Each customer prints one of these to hold a servo on its broad side, shaft level, on a flat base. The servo's body is 39.55 mm long and 19.5 mm wide; measured from the middle of its length and the rear face of its ears, four M4 x 12 screws come from the front at 24.25 mm left and right, 4.75 and 14.75 mm above the surface it lies on, through ears 2.7 mm thick, while two M4 screws with 8 mm washers hold the bracket down at 26.2 mm left and right, 17.7 mm behind the ears. It must shift at least 8 mm fore and aft on those two, and bear 0.64 N m about the shaft and 21 N downward 18 mm in front of the ears.

The part is a PLA plate with two uprights, printed with the plate on the bed and filled solid, so that the screws cut their thread in full plastic.

The uprights stand 41 mm apart, which leaves 0.7 mm at each end of the servo. Each is 7.5 mm wide and 5 mm deep, with 3.4 mm holes in its middle. The screws run right through and bite over the full 5 mm. The shaft's torque pulls on an upright with 0.64 / 0.0485 = 13 N. Over the 20 mm² left beside a screw hole that is 0.6 MPa, which must stay low because it pulls the printed layers apart.

The plate is 2.4 mm thick and reaches 13 mm in front of the ears, so the downward load goes mostly into the base and pulls on the two rear screws with only 21 x 4.5 / 31 = 3 N. Two slots of 15 x 4.5 mm give an M4 screw 11 mm of shift.

The part in CadQuery (millimetres):

```python
"""Bracket. x = 0 is the middle of the servo's length; y = 0 lies 27 mm behind the rear face of its ears, and the front is toward -y;
z = 0 is the plate's underside, 2.4 mm below the surface the servo lies on."""

import cadquery as cq

CASE_W = 19.5
EAR_Z = 27
EAR_PITCH_X = 48.5
EAR_PITCH_Y = 10
PLATE_L, PLATE_T, PLATE_FRONT, PLATE_REAR, PLATE_R = 60.5, 2.4, -40.3, 3, 3
UPRIGHT_GAP, UPRIGHT_W, UPRIGHT_T = 41, 7.5, 5
SLOT_PITCH = 52.4
SLOT_W = 4.5
SLOT_L = 15
SLOT_Y = -6
M4_PILOT = 3.4

plate = (
    cq.Workplane("XY", origin=(0, PLATE_FRONT, 0))
    .box(PLATE_L, PLATE_REAR - PLATE_FRONT, PLATE_T, centered=(True, False, False))
    .edges("|Z and >Y").fillet(PLATE_R)
    .edges("|Z and <Y").fillet(0.5)
    .faces(">Z").workplane(origin=(0, 0, PLATE_T))
    .pushPoints([(-SLOT_PITCH / 2, SLOT_Y), (SLOT_PITCH / 2, SLOT_Y)])
    .slot2D(SLOT_L, SLOT_W, 90)
    .cutThruAll()
)

uprights = (
    cq.Workplane("XY", origin=(0, 0, PLATE_T))
    .pushPoints([(i * (UPRIGHT_GAP + UPRIGHT_W) / 2, UPRIGHT_T / 2 - EAR_Z) for i in (-1, 1)])
    .rect(UPRIGHT_W, UPRIGHT_T)
    .extrude(CASE_W)
    .edges("|Z").fillet(0.4)
)

ear_holes = (
    cq.Workplane("XZ", origin=(0, -EAR_Z, PLATE_T + CASE_W / 2))
    .rarray(EAR_PITCH_X, EAR_PITCH_Y, 2, 2)
    .circle(M4_PILOT / 2)
    .extrude(-UPRIGHT_T)
)

result = plate.union(uprights).cut(ear_holes)
```
